- Base of the tool drive of a robot's wrist. Reducer and motor are built up on it, and it closes the wrist box from below.
- Datum: the tool's axis, x forward; and the underside of the box.
- Box: 200 mm wide; underside from x = -153 to 98; opening from -141 to 88, 176 mm wide. M6 threads at x = -125, -30 and 75, y = ±94; 6 mm locating holes at (-105, 94) and (55, -94).
- Reducer: stands on top; flange 170 mm with twelve M5 on 158 mm; body 138 mm, reaching 12 mm down.
- Motor bracket: four M5 screws from below at x = -119 and -79, y = ±79. It must slide 4 mm either way to tension a belt.
- The tool flange, 160 mm across, turns 13 mm below the datum. A 6 mm pin at x = -74.5 sets its zero.
- Loads: 100 kg hanging, 280 N m peak about the axis.
- 60 a year.

The space under the box sets the thickness. The tool flange turns 13 mm below, so a 12 mm plate leaves 1 mm of air and ends level with the reducer's body. S235 of that thickness has room for two diameters of thread on the reducer's M5 screws. Rolled plate won't do as it comes: it can be most of 1 mm too thick, which would use up the air, and it isn't flat enough to seat the reducer. So the blank is 15 mm thick, and both faces are milled to leave 12 mm.

The outline, 248 x 200 mm, is laser-cut and follows the box's underside. A laser edge is too rough to centre a reducer, so the 138 mm bore is milled, and so are the four slots. These let the screws move 4 mm each way along the belt. An M5 head, 8.5 mm across, has only 1.25 mm to bear on at each side of a 6 mm slot, and would sink in. So each screw has a hardened washer, 10 mm across, under its head. That bears on 2 mm at each side, over twice the area, and holds at the 6 N m of an M5 screw of class 8.8.

Two holes are reamed 0.03 mm under 6 mm for pressed pins that find the box's holes, so the drive returns to the same place after service. The zero hole is reamed from below, 9 mm deep. Tumbling takes off the sharp edges.

CAD program (OpenSCAD, mm):

```openscad
// Wrist plate. The origin is on the tool's axis at the plate's underside, so the box's underside is at z = 12.
//
// The x of J4_PLATE, its screws and its dowels counts from the wrist's pivot, J4_X behind that axis.

$fn = 96;
eps = 0.01;

J4_X = 225;
CLEAR_M6 = 6.6;
SETTING_PIN = 6;  // each axis is zeroed where this pin passes two reamed holes

DOWEL_GRIP = 0.03;
J4_PLATE = [74, 322, 100];  // from, to, half width
J4_PLATE_SCREWS = [for (x = [100, 195, 300], side = [1, -1]) [x, 94 * side]];
J4_PLATE_DOWELS = [[120, 94], [280, -94]];
WRIST_DOWEL = 6;
J4_PLATE_T = 12;  // milled on both faces, from a blank of 15
J4_PLATE_CORNER = 6;
WAVE_BODY = 138;
WAVE_LEAD = 0.5;  // chamfer
WAVE_PCD = 158;
WAVE_SCREWS = 12;
WAVE_THREAD = 5;
J4_ZERO_AT = [-74.5, 0];
J4_ZERO_DEPTH = 9;
BELT_PITCH = 5;
BELT_TEETH = 76;
PULLEY_TEETH = [30, 50];
PULLEY_R = [for (teeth = PULLEY_TEETH) teeth * BELT_PITCH / (2 * PI)];
BELT_RUN = BELT_PITCH * (BELT_TEETH - (PULLEY_TEETH[0] + PULLEY_TEETH[1]) / 2) / 2;
J4_MOTOR_AT = [-(BELT_RUN + sqrt(pow(BELT_RUN, 2) - 2 * pow(PULLEY_R[1] - PULLEY_R[0], 2))) / 2, 0];
BRIDGE_W = 168;
BRIDGE_WALL = 10;
BRIDGE_FEET = corners_of(20, (BRIDGE_W - BRIDGE_WALL) / 2, [-10, 0]);
BRIDGE_SCREWS = [for (p = BRIDGE_FEET) J4_MOTOR_AT + p];  // in slots, which tension the belt; a hardened washer lies under each head
SLOT_R = 3;
SLOT_TRAVEL = 4;  // to each side

function corners_of(x, y, at = [0, 0]) =
    [for (c = [[1, 1], [-1, 1], [-1, -1], [1, -1]]) [at[0] + c[0] * x, at[1] + c[1] * y]];

module blank() {
    linear_extrude(J4_PLATE_T)
        hull()
            for (p = corners_of((J4_PLATE[1] - J4_PLATE[0]) / 2 - J4_PLATE_CORNER,
                                J4_PLATE[2] - J4_PLATE_CORNER,
                                [(J4_PLATE[0] + J4_PLATE[1]) / 2 - J4_X, 0]))
                translate(p) circle(r = J4_PLATE_CORNER);
}

module through(d) {
    translate([0, 0, -eps]) cylinder(d = d, h = J4_PLATE_T + 2 * eps);
}

module slot() {
    hull()
        for (x = [-SLOT_TRAVEL, SLOT_TRAVEL])
            translate([x, 0, 0]) through(2 * SLOT_R);
}

// A milled round with a chamfer at the upper face
module wave_seat() {
    through(WAVE_BODY, $fn = 360);
    translate([0, 0, J4_PLATE_T - WAVE_LEAD])
        cylinder(r1 = WAVE_BODY / 2, r2 = WAVE_BODY / 2 + WAVE_LEAD + eps, h = WAVE_LEAD + eps, $fn = 360);
}

// A blind hole from the underside, reamed to 0.5 short of the drill's full depth
module reamed_blind(d, depth) {
    r = d / 2;
    core = (d - 0.2) / 2;
    rotate_extrude()
        polygon([[0, -eps], [r, -eps], [r, depth - 0.5], [core, depth - 0.5],
                 [core, depth], [0, depth + 0.6 * core]]);
}

difference() {
    blank();

    for (p = BRIDGE_SCREWS)
        translate(p) slot();

    wave_seat();

    for (p = J4_PLATE_SCREWS)
        translate([p[0] - J4_X, p[1], 0]) through(CLEAR_M6);

    for (k = [0 : WAVE_SCREWS - 1])
        rotate([0, 0, 15 + 360 * k / WAVE_SCREWS])
            translate([WAVE_PCD / 2, 0, 0]) through(WAVE_THREAD);

    for (p = J4_PLATE_DOWELS)
        translate([p[0] - J4_X, p[1], 0]) through(WRIST_DOWEL - DOWEL_GRIP);

    translate(J4_ZERO_AT) reamed_blind(SETTING_PIN, J4_ZERO_DEPTH);
}
```
